A lit ring spins at 900 rpm round a toy quadcopter, about a shaft along x through the ring's centre, which is zero here. Propeller tips reach 65 mm from the centre and x = ±52 mm; the ring may be 155 mm across. The 4 mm shaft ends at x = ±61.8 mm, has 1.4 mm cross screws at ±58.8 mm and is clamped from below by plates 3.9 mm wide, 2.15 mm under the axis, each with a second screw at x = 64.8, y = 0.6 mm (turned half round at the other end). The ring holds an LED strip, 3 mm wide and 0.7 mm thick, which must shine through it and is wired to contacts at the shaft, and a snap-in cover from below, 1 mm wide, with a bead of 69.2 mm radius 2.2 mm under the centre. It hits walls, and a clutch limits its torque to about 80 N mm; 200,000 a year.

Light has to come through and walls will be hit, so the ring is moulded in translucent polypropylene, which bends and springs back.

Its inner radius of 67 mm clears the propellers by 2 mm. The section is 3 mm by 6 mm with a channel for the strip, walled 0.8 mm on the inside. Channel and shaft seats all open downward, so the mould needs no slide. The recess for the cover's bead is only 0.3 mm deep and strips off the core.

Each shaft seat is an arched socket that begins at x = 54.5 mm, outside the propellers. The ring is simply set on the shaft from above. Beyond the shaft's end a boss takes the clamp's second screw, and beside it a small passage leads the wire into the channel.

A fork with 1 mm walls, 4.1 mm high, spreads from each socket to 22.6 mm at the ring. It carries the torque into the ring over that width.

The part in FreeCAD (millimetres):

```python
"""Hoop."""

import math
import FreeCAD as App
import Part
from FreeCAD import Vector

DRAFT = 0.75
PILOT = 1.1
BOSS_D = 3.2
SLEEVE_D = 4
HOOP_R, HOOP_W, HOOP_H, HOOP_WALL = 70, 3, 6, 0.85
SOCKET_FROM, SOCKET_R, CROSS_X = 54.5, 2.9, 58.8
FORK = [(56.3, 2.4), (56.3, 4.4), (61, 11.3), (66.6, 11.3)]
FORK_H, FORK_T = 4.1, 1
BRACKET_SCREW, LEAD_WAY = (64.8, 0.6), -1.35  # the lead passes beside the screw's boss
TAG_T = 0.15
TAG_Z = -SLEEVE_D / 2 - TAG_T
GROOVE_R0 = 67.85
GROOVE_R1 = 68.9
BEAD = 0.3
BEAD_Z = -2.2


def lean(height, angle=DRAFT):
    return height * math.tan(math.radians(angle))


def turned(points):
    """A profile of (radius, z) revolved about z."""
    corners = [Vector(r, 0, z) for r, z in points]
    profile = Part.Face(Part.makePolygon(corners + corners[:1]))
    return profile.revolve(Vector(0, 0, 0), Vector(0, 0, 1), 360)


def post(d, z0, z1):
    """A round boss or core pin, d across at its tip z1 and drafted toward its root z0."""
    height = abs(z1 - z0)
    return Part.makeCone(d / 2 + lean(height), d / 2, height, Vector(0, 0, z0), Vector(0, 0, z1 - z0))


def inset(points, d):
    """The corners of a counterclockwise outline, with its sides moved inward by d."""
    moved = []
    for a, b, c in zip(points[-1:] + points[:-1], points, points[1:] + points[:1]):
        u, v = (b - a).normalize(), (c - b).normalize()
        m, n = Vector(-u.y, u.x, 0), Vector(-v.y, v.x, 0)
        moved.append(b + (m + n) * (d / (1 + m.dot(n))))
    return moved


def both_ends(shape):
    """The shape at +x, and again half a turn about z from there."""
    return [shape, shape.rotated(Vector(0, 0, 0), Vector(0, 0, 1), 180)]


def hoop_groove():
    """The channel for the LED strip, with the recess that the cover's bead snaps into"""
    r0, r1, z0, top, d = GROOVE_R0, GROOVE_R1, -HOOP_H / 2, HOOP_H / 2 - HOOP_WALL, lean(HOOP_H)
    return turned([
        (r0 - d / 2, z0),
        (r1 + 0.1, z0),
        (r1, BEAD_Z - 0.5),
        (r1 + BEAD, BEAD_Z - 0.15),
        (r1 + BEAD, BEAD_Z + 0.15),
        (r1, BEAD_Z + 0.5),
        (r1 - d, top),
        (r0 + d / 2, top),
    ])


def arch(r, z, draft=DRAFT):
    """A round-topped section about the shaft, open down to z."""
    foot = r + lean(-z, draft)
    sides = Part.makePolygon([Vector(0, -r, 0), Vector(0, -foot, z), Vector(0, foot, z), Vector(0, r, 0)])
    top = Part.Arc(Vector(0, r, 0), Vector(0, 0, r), Vector(0, -r, 0)).toShape()
    return Part.Face(Part.Wire(sides.Edges + [top]))


def hoop_sockets():
    """The two seats for the shaft, and a way for each lead into the channel."""
    seat = arch(SLEEVE_D / 2 + 0.02, -HOOP_H / 2).translated(Vector(SOCKET_FROM, 0, 0))
    seat = seat.extrude(Vector(HOOP_R - HOOP_W - SOCKET_FROM, 0, 0))
    way = arch(0.6, -HOOP_H / 2).translated(Vector(HOOP_R - HOOP_W - 0.1, LEAD_WAY, 0))
    way = way.extrude(Vector(1.4, 0, 0))
    return both_ends(seat.fuse(way))


def bracket_boss():
    """It stands in the socket beyond the shaft's end, and takes the screw that holds the clamp to the hoop"""
    screw = Vector(*BRACKET_SCREW, 0)
    boss = post(BOSS_D - 0.2, SLEEVE_D / 2 + 0.2, TAG_Z).translated(screw)
    room = arch(SOCKET_R - 0.3, -HOOP_H / 2).translated(Vector(SOCKET_FROM, 0, 0))
    boss = boss.common(room.extrude(Vector(HOOP_R - SOCKET_FROM, 0, 0)))
    return boss.cut(post(PILOT - 0.05, TAG_Z, SLEEVE_D / 2 - 0.3).translated(screw))


z, d, r0 = HOOP_H / 2, lean(HOOP_H), HOOP_R - HOOP_W

bracket = arch(SOCKET_R, -z).translated(Vector(SOCKET_FROM, 0, 0))
bracket = bracket.extrude(Vector(r0 + 0.4 - SOCKET_FROM, 0, 0))
front = [
    e for e in bracket.Edges
    if e.CenterOfMass.x < SOCKET_FROM + 0.01 and e.CenterOfMass.z > -z + 0.01
]
bracket = bracket.makeFillet(0.3, front)

(x0, y0), (_, knee), (x1, y1), (x2, _) = FORK
outline = [
    (x0 + FORK_T, y0),
    (x0 + FORK_T, knee - 0.3 * FORK_T),
    (x1 + 0.5 * FORK_T, y1 - FORK_T),
    (x2 + 0.15, y1 - FORK_T),
    *FORK[::-1],
]
bottom = [Vector(x, y, -z) for x, y in outline]
top = [p + Vector(0, 0, FORK_H) for p in inset(bottom, lean(FORK_H, 0.55))]
fork = Part.makeLoft([Part.makePolygon(p + p[:1]) for p in (bottom, top)], True, True)
bracket = bracket.fuse([fork, fork.mirror(Vector(0, 0, 0), Vector(0, 1, 0))]).removeSplitter()

hoop = turned([(r0, -z), (HOOP_R, -z), (HOOP_R - d, z), (r0 + d, z)])
hoop = hoop.makeFillet(0.3, [e for e in hoop.Edges if e.CenterOfMass.z > z - 0.01])
hoop = hoop.fuse(both_ends(bracket)).removeSplitter()
hoop = hoop.cut(hoop_groove())
hoop = hoop.cut(hoop_sockets())
hoop = hoop.fuse(both_ends(bracket_boss())).removeSplitter()
hoop = hoop.cut([
    Part.makeCylinder(PILOT / 2, HOOP_H + 1, Vector(x, 0, -(HOOP_H + 1) / 2))
    for x in (-CROSS_X, CROSS_X)
])

result = hoop.removeSplitter()
Part.show(result)
```
